The cup collects dirt in a robot's vacuum that leans back 30°, and comes off by hand. Measure from the seam, on the fan's axis. The body above is 126 × 90 mm outside, corners 34 mm; the cup stays within that outline and 136 mm deep, as the hose round the pipe starts 137 mm down. It hangs through an opening in a level deck 4.76 mm thick, whose top is 78 mm plumb below the datum. The opening reaches from 1 to 123 mm ahead of the datum, 44 mm to its right and 72 mm to its left.

A lip 13 mm long, 120.2 × 84.2 mm, enters its mouth and presses 3 mm foam, which should end 2 mm thick. A tongue 20 mm wide and 3 mm thick hooks 1.8 mm into the rear wall, its top 4.2 mm down; a barb 12 mm wide and 4.8 mm tall does the same in front. A filter 62 mm across hangs 61 mm down. Air rises through a 31.75 mm pipe with a 28.55 mm bore, parallel to the axis and 37 mm ahead of it, ending 122 mm down. Two 2.9 × 9.5 mm tapping screws, 11 mm apart and 24.5 mm behind the inlet's middle, hold a 1 mm rubber flap by its tail, which is 20 mm wide and ends 31 mm behind that middle. The flap, 38 × 33 mm without the tail, must lie level on the inlet. Hold 0.15 litre below it. Ten a year.

A closed, tapering shape with a chimney inside is work for a printer at ten a year. PETG is tough enough for a cup that gets dropped.

The pipe is glued into a socket 14 mm deep. From there the inlet rises as a chimney with 2.4 mm walls, so dirt gathers round it instead of falling back. Its mouth is cut 30° off square to the cup's axis, so it lies level when the vacuum leans, and the flap closes by its own weight. A boss behind the mouth takes the flap's two screws, and a rib ties the chimney to the rear wall.

The ledge for the foam is 15 mm down, 2 mm below the lip. Under it the wall thickens gradually, so the ledge doesn't start as a sudden shelf in the print. One window is 21 mm wide, the other 13 mm, so the cup fits only one way round. A bevel inside the rim guides it on.

The model, in build123d:

```python
"""Dust cup. The seam is at z = 228; z runs up the pipe's axis and x forward, so the fan's axis is at x = -37."""

from build123d import *

TAPPING_PILOT = 2.3
LEAN = 30
SHELL, SEAM, COLLAR = 2.4, 228, 17
SEAM_SECTION = (90, -100, 26, 34)  # width, back, front, corner radius
CUP_ROWS = [(92, 44, -22, 22, 20), (112, 59, -40, 24, 24), (136, 72, -56, 25, 28), (163, 83, -75, 26, 31), (187, 88, -90, 26, 33), (SEAM - COLLAR, *SEAM_SECTION)]
PIPE_D, PIPE_WALL, PIPE_Z = 31.75, 1.6, (78, 106)
MOUTH_Z = 144
RIB_TOP = 163
FLAP_BOSS = (31, 20)
FLAP_SCREWS = [(-24.5, -5.5), (-24.5, 5.5)]
MOUTH = Pos(0, 0, MOUTH_Z) * Rot(0, LEAN, 0)  # the inlet's mouth inside the cup lies level
SEAM_GAP = 0.5
LEDGE = 15
LEDGE_INSET = 7
HOOK_Z = -4.2
TONGUE_W = 20
TONGUE_T = 3
CATCH_W = 12
CATCH_FOOT = -9
HEAD = (Align.CENTER, Align.CENTER, Align.MAX)
UP = (0, 0, 1)
DOWN = (0, 0, -1)


def on(point, normal=UP):
    """A place whose z axis stands on a face."""
    return Plane(origin=point, z_dir=normal).location


def outline(points):
    with BuildSketch() as sketch:
        with BuildLine():
            Polyline(*points, close=True)
        make_face()
    return sketch.sketch


def turned(*points):
    """A round solid from its half section, in (radius, z)."""
    with BuildPart() as piece:
        with BuildSketch(Plane.XZ):
            add(outline(points))
        revolve(axis=Axis.Z)
    return piece.part


def drill(places, diameter, depth, tip=False):
    """Holes into the piece that is being built, each down the z axis of its place."""
    point = [(0, -depth - 0.3 * diameter)] if tip else [(0, -depth)]
    with Locations(*places):
        add(turned((0, 0), (diameter / 2, 0), (diameter / 2, -depth), *point), mode=Mode.SUBTRACT)


def section(width, back, front, radius, inset=0):
    with BuildSketch() as sketch:
        with Locations(((front + back) / 2, 0)):
            RectangleRounded(front - back - 2 * inset, width - 2 * inset, radius - inset)
    return sketch.sketch


def hull(rows, collar, crown=0):
    """A smooth body through the rows (z, section, inset), with a straight collar at the seam, and the edge of its top rounded."""
    with BuildPart() as piece:
        for z, *shape in rows:
            with BuildSketch(Plane.XY.offset(z)):
                add(section(*shape))
        loft()
        with BuildSketch(Plane.XY.offset(SEAM)):
            add(section(*(rows[0] if collar > 0 else rows[-1])[1:]))
        extrude(amount=collar)
        if crown:
            fillet(piece.faces().sort_by(Axis.Z)[-1].edges(), crown)
    return piece.part


_, back, front, _ = SEAM_SECTION
neck, floor, bore = CUP_ROWS[0][0], CUP_ROWS[1][0], PIPE_D - 2 * PIPE_WALL
room = [*[(*row, SHELL + 0.6) for row in CUP_ROWS[1:-1]], (*CUP_ROWS[-1], LEDGE_INSET)]
with BuildPart() as piece:
    add(hull(CUP_ROWS, -COLLAR))
    add(hull(room, -COLLAR), mode=Mode.SUBTRACT)
    with BuildSketch(Plane.XY.offset(SEAM)):  # the mouth, down to the gasket's ledge
        add(section(*SEAM_SECTION, SHELL))
    extrude(amount=-LEDGE, mode=Mode.SUBTRACT)
    split(bisect_by=Plane.XY.offset(SEAM - SEAM_GAP), keep=Keep.BOTTOM)
    with BuildSketch(Plane.XY.offset(SEAM - SEAM_GAP)):  # lead-in
        add(section(*SEAM_SECTION, SHELL - 0.7))
    extrude(amount=-1.7, taper=25, mode=Mode.SUBTRACT)
    for x, width, height in ((back, TONGUE_W, TONGUE_T + 1), (front, CATCH_W, HOOK_Z - CATCH_FOOT)):  # windows for tongue and catch
        with Locations((x, 0, SEAM + HOOK_Z)):
            Box(2 * SHELL + 1, width + 1, height, align=HEAD, mode=Mode.SUBTRACT)
    with BuildPart(mode=Mode.PRIVATE) as chimney:  # the inlet, with a boss for its flap and a rib to the back wall
        with BuildSketch(Plane.XY.offset(floor)):
            Circle(bore / 2 + SHELL)
            Rectangle(*FLAP_BOSS, align=(Align.MAX, Align.CENTER))
            Rectangle(-back, SHELL, align=(Align.MAX, Align.CENTER))
        extrude(amount=RIB_TOP - floor)
        split(bisect_by=Plane(MOUTH), keep=Keep.BOTTOM)
        add(hull([(*row, SHELL / 2) for row in CUP_ROWS], -COLLAR), mode=Mode.INTERSECT)
    add(chimney.part)
    drill([on((0, 0, neck), DOWN)], bore, MOUTH_Z + PIPE_D / 2 - neck)
    seat = PIPE_D / 2 + 0.125
    add(turned((0, neck), (seat, neck), (seat, PIPE_Z[1]), (bore / 2, PIPE_Z[1] + SHELL), (0, PIPE_Z[1] + SHELL)), mode=Mode.SUBTRACT)
    drill([MOUTH * Pos(x, y, 0) for x, y in FLAP_SCREWS], TAPPING_PILOT, 10)

result = piece.part
```
